With this piece the owner of a quadcopter tightens and loosens a propeller by hand, with no tool. It must hold an ISO 10511 M3 lock nut for good and turn it with up to 0.4 N m. Such nuts measure 5.32 to 5.5 mm across flats, with a hexagon 2.4 mm high and 4 mm in all. Counting from the top face of the 14 mm propeller hub, the nut sits at 1 mm, on a spigot 6.4 mm across, and the shaft ends at 6.5 mm. The nut alone must clamp the propeller. It spins at up to 5,600 rpm outdoors, and 200,000 are needed a year.

Fingers need length and grip, so the cap is a bullet 13.8 mm across and 18.4 mm high, with three flutes in its upper part. The round nose has no edge to catch at speed.

The nut varies by 0.18 mm across flats. A plain pocket would drop the small ones or split on the large ones. The pocket is therefore a full 5.5 mm hexagon, which carries the torque, with six small crush ribs at 5.15 mm that only hold the nut in.

The rim stays 0.1 mm off the hub and the middle is recessed over the spigot, so the nut bears on the propeller and the cap carries no clamp load. The bore goes on above the nut to clear the shaft.

It is moulded in ABS, which is tough enough for the ribs to deform without cracking. A ring-shaped groove round the pocket keeps the lower walls thin and free of sink marks.

The part in build123d (millimetres):

```python
"""Cap. The grip of the propeller's lock nut, which is pressed in between six crush ribs. z = 0 is the cap's rim, 0.1 mm above the hub's top face."""

import math
from build123d import *

RIB_DRAFT = 0.7
HUB_D = 14
SPIGOT_HEIGHT = 1
CAP_HEIGHT, CAP_GAP = 18.5, 0.1
NUT_FLATS = 5.5
NUT_HEXAGON = 2.4
NUT_GRIP, NUT_RIB = 5.15, 0.6  # across the cap's crush ribs, and their width: they grip nuts down to the standard's 5.32


def slope(degrees):
    return math.tan(math.radians(degrees))


def pin(d, tip, root, draft=RIB_DRAFT, mode=Mode.ADD):
    """A drafted boss or cored hole along z at the current locations: d across at the height tip, wider toward root."""
    radii = (d / 2, d / 2 + abs(root - tip) * slope(draft))
    with Locations((0, 0, (tip + root) / 2)):
        if draft:
            Cone(*(radii if root > tip else radii[::-1]), abs(root - tip), mode=mode)
        else:
            Cylinder(d / 2, abs(root - tip), mode=mode)


r, top, nut = HUB_D / 2 - 0.1, CAP_HEIGHT - CAP_GAP, SPIGOT_HEIGHT - CAP_GAP
mouth, shoulder = nut + 0.1, nut + NUT_HEXAGON
with BuildPart() as cap:
    with BuildSketch(Plane.XZ):
        with BuildLine():
            Spline((r, 0), (r - 0.6, 7), (r - 2.3, 13), (r - 4.6, 17.2), (0, top), tangents=[(-0.03, 1), (-1, 0)], tangent_scalars=(1, 0.9))
            Polyline((0, top), (0, top - 2.5), (1.3, top - 2.5), (2.45, 13), (2.65, shoulder), (2.65, mouth), (4.1, mouth), (4.2, 6), (5.1, 6), (5.45, 0), (r, 0))
        make_face()
    revolve(axis=Axis.Z)
    with BuildSketch():
        RegularPolygon(NUT_FLATS / 2, 6, major_radius=False)
    extrude(amount=shoulder, mode=Mode.SUBTRACT)
    with PolarLocations((NUT_GRIP + NUT_RIB) / 2, 6, 30):  # a rib on each flat runs out in the bore above
        pin(NUT_RIB, mouth, 8, 0)
    pin(NUT_GRIP - 0.1, mouth + 0.8, mouth - 0.1, 30, Mode.SUBTRACT)
    with PolarLocations(r + 0.6, 3):  # finger flutes
        pin(4.4, 7.5, top + 1, 3, Mode.SUBTRACT)

result = cap.part
```
